- Floor of a six-rotor drone's body; arms, legs, load and boards all fasten to it. 300 a year, outdoors.
- Datum: body centre, x left, y aft, in mm.
- Arms at 0, 180, ±61.5 and 180 ± 61.5 degrees. Collars at 91 and 122 (side arms) or 100 and 131 (corner arms): M3 at 18.5 either side, and one on the axis at the inner collar.
- Heat sinks at 55 along each arm: M2.5 at ±15.5 across; fins 28 x 17.2 pass down through.
- Legs: M3 at ±9, ±15 about (±68, ±52).
- Load posts: M4 at (±66, ±26).
- Boards: M3, 30.5 square, about (0, 0) and (0, 102).
- Other M3: (±87, ±54), (±31.5, 159), (±33, 138), (±5, 138), (±15.5, 163), (±12.2, -150), (±12.2, -140.5).
- Worst load: a hard landing, 430 N down on each load post, carried by the legs.

The landing sets the material. Each load post stands 11 mm from the nearest row of leg bolts, so 430 N bends the sheet there with roughly 4.7 N m. A strip as wide as the bolt group with its edges, 28 mm less two holes, has a section modulus of 13 mm³ at 1.9 mm thickness. That gives about 360 MPa: too much for 6061, but within 7075-T6, which a drop test must confirm.

The plate is flat, so a laser cuts outline, windows and all 86 holes in one setting, with no tool to pay for. Every M3 hole is 3.2 mm.

The outline, 255 x 330 mm, runs out in a lobe under each pair of collars, 5.5 mm past the outer screws' line, and draws in at the waist between them. Windows of 20 x 22 mm between the collars, and three along the middle, take out metal that carries little. The fins get openings of 31 x 19.5 mm, more than 1 mm clear all round.

The part in FreeCAD (millimetres):

```python
"""Lower plate."""

import math
import FreeCAD as App
import Part
from FreeCAD import Vector

CORNER_ANGLE = 61.5
ROTORS = [
    ("front left", -CORNER_ANGLE, -1, 57),
    ("left", 0, 1, 1),
    ("rear left", CORNER_ANGLE, -1, 55),
    ("rear right", 180 - CORNER_ANGLE, 1, -1),
    ("right", 180, -1, 57),
    ("front right", 180 + CORNER_ANGLE, 1, 1),
]
ARM_ANGLES = [rotor[1] for rotor in ROTORS]
CLEAR_M25 = 2.7
CLEAR_M3 = 3.2
CLEAR_M4 = 4.5
CLAMP_BOLT, CLAMP_PITCH = 18.5, 31
SIDE_ROOT, CORNER_ROOT = 91, 100  # from the centre to the inner clamp
PLATE_T = 1.9
NOSE_Y, TAIL_Y = -162, 168
LOBE_EDGE, LOBE_HALF = 5.5, 23.5
WAIST = [(86.5, 84, 60), (97, 48, 30)]  # x, y, corner radius
PLATE_NOSE = [(21, NOSE_Y, 5), (26, -152, 10), (30, -136, 6)]
PLATE_TAIL = [(37, 134, 4), (37, 164.5, 5), (24, 164.5, 3), (21, TAIL_Y, 3)]
WAIST_POST, TAIL_POST = (87, 54), (31.5, 159)
ARM_WINDOW = (20, 22)  # between the clamps
LOWER_WINDOWS = [(0, 0, 20, 20), (0, -106, 30, 46), (0, 102, 22, 22)]  # x, y, width, length
WINDOW_R = 5
PAYLOAD_BOLTS = (66, 26)
SOCKET_X, SOCKET_Y = 19, 138
SOCKET_SCREWS = 28
ESC_AT = 54
ESC_SCREW = (1, 15.5)
SINK_WINDOW = (31, 19.5)
STACK = 30.5  # the standard flight stack
VTX_Y = 102
CAMERA_W = 28
CAMERA_Y = -183
DAMPER_GAP = 1.2
CHEEK_T = 2
CHEEK_SCREWS, CHEEK_SCREW_Z = (33, 42.5), 5
CHEEK_X = CAMERA_W / 2 + DAMPER_GAP + CHEEK_T
RAIL_X = 15.5
BOOM_BOLT_Y = -5
LEG_TOP = (68, 52)
BRACKET_BOLTS = (9, 15)


def polar(angle, out, across=0):
    a = math.radians(angle)
    return out * math.cos(a) - across * math.sin(a), out * math.sin(a) + across * math.cos(a)


def is_side(angle):
    return angle % 180 == 0


def root(angle):
    return SIDE_ROOT if is_side(angle) else CORNER_ROOT


def both(x, y):
    return [(x, y), (-x, y)]


def corners(x, y, centre=(0, 0)):
    return [(centre[0] + i * x, centre[1] + j * y) for i, j in ((1, 1), (-1, 1), (-1, -1), (1, -1))]


def mirrored(half):
    """A whole outline from its half on +x."""
    return [*half, *((-x, y, r) for x, y, r in reversed(half))]


CLAMP_BOLTS = [polar(a, root(a) + x, s * CLAMP_BOLT) for a in ARM_ANGLES for x in (0, CLAMP_PITCH) for s in (1, -1)]
ARM_SCREWS = [polar(a, root(a)) for a in ARM_ANGLES]
BOOM_BOLTS = both(RAIL_X, TAIL_Y + BOOM_BOLT_Y)
WAIST_POSTS, TAIL_POSTS = corners(*WAIST_POST), both(*TAIL_POST)
CHEEK_HOLES = [p for y in CHEEK_SCREWS for p in both(CHEEK_X - CHEEK_SCREW_Z, CAMERA_Y + y)]
FRAME_HOLES = CLAMP_BOLTS + BOOM_BOLTS + WAIST_POSTS + TAIL_POSTS + CHEEK_HOLES
PAYLOAD_HOLES = corners(*PAYLOAD_BOLTS)
STACK_POSTS = corners(STACK / 2, STACK / 2)
VTX_HOLES = corners(STACK / 2, STACK / 2, (0, VTX_Y))
LEGS = corners(*LEG_TOP)
LEG_HOLES = [p for leg in LEGS for p in corners(*BRACKET_BOLTS, leg)]
ESC_HOLES = [polar(a, ESC_AT + ESC_SCREW[0], s * ESC_SCREW[1]) for a in ARM_ANGLES for s in (1, -1)]
SOCKET_POSTS = [p for s in (1, -1) for p in both(SOCKET_X + s * SOCKET_SCREWS / 2, SOCKET_Y)]


def rounded(points):
    """A face from corners (x, y, radius)."""
    tips = [Vector(x, y, 0) for x, y, r in points]
    count = len(tips)
    arcs = []
    for i, tip in enumerate(tips):
        r = points[i][2]
        back = (tips[i - 1] - tip).normalize()
        ahead = (tips[(i + 1) % count] - tip).normalize()
        half = back.getAngle(ahead) / 2
        setback = r / math.tan(half)
        inward = (back + ahead).normalize()
        arcs.append((tip + back * setback, tip + inward * (r / math.sin(half) - r), tip + ahead * setback))
    edges = []
    for i, (start, middle, end) in enumerate(arcs):
        edges.append(Part.Arc(start, middle, end).toShape())
        edges.append(Part.LineSegment(end, arcs[(i + 1) % count][0]).toShape())
    return Part.Face(Part.Wire(edges))


def body_outline(nose, tail):
    edge = CORNER_ROOT + CLAMP_PITCH + LOBE_EDGE
    rear = [(SIDE_ROOT + CLAMP_PITCH + LOBE_EDGE, LOBE_HALF, 8), *reversed(WAIST),
            (*polar(CORNER_ANGLE, edge, -LOBE_HALF), 5), (*polar(CORNER_ANGLE, edge, LOBE_HALF), 10)]
    return rounded(mirrored([*nose, *((x, -y, r) for x, y, r in reversed(rear)), *rear, *tail]))


def window(centre, width, length, r, angle=0):
    turned = [polar(angle, *p) for p in corners(width / 2, length / 2)]
    return rounded([(centre[0] + x, centre[1] + y, r) for x, y in turned])


def plate_windows(table):
    return ([window((x, y), width, length, WINDOW_R) for x, y, width, length in table]
            + [window(polar(a, root(a) + CLAMP_PITCH / 2), *ARM_WINDOW, WINDOW_R, a) for a in ARM_ANGLES])


def sink_window(angle):
    return window(polar(angle, ESC_AT + ESC_SCREW[0]), *SINK_WINDOW, 2, angle)


def drill(points, d):
    return [Part.makeCylinder(d / 2, PLATE_T + 2, Vector(x, y, -1)) for x, y in points]


up = Vector(0, 0, PLATE_T)
part = body_outline(PLATE_NOSE, PLATE_TAIL).extrude(up)
part = part.cut([face.extrude(up) for face in plate_windows(LOWER_WINDOWS)])
part = part.cut([sink_window(a).extrude(up) for a in ARM_ANGLES])
part = part.cut(drill(FRAME_HOLES + ARM_SCREWS + STACK_POSTS + VTX_HOLES + SOCKET_POSTS + LEG_HOLES, CLEAR_M3))
part = part.cut(drill(ESC_HOLES, CLEAR_M25))
part = part.cut(drill(PAYLOAD_HOLES, CLEAR_M4))

result = part
Part.show(result)
```
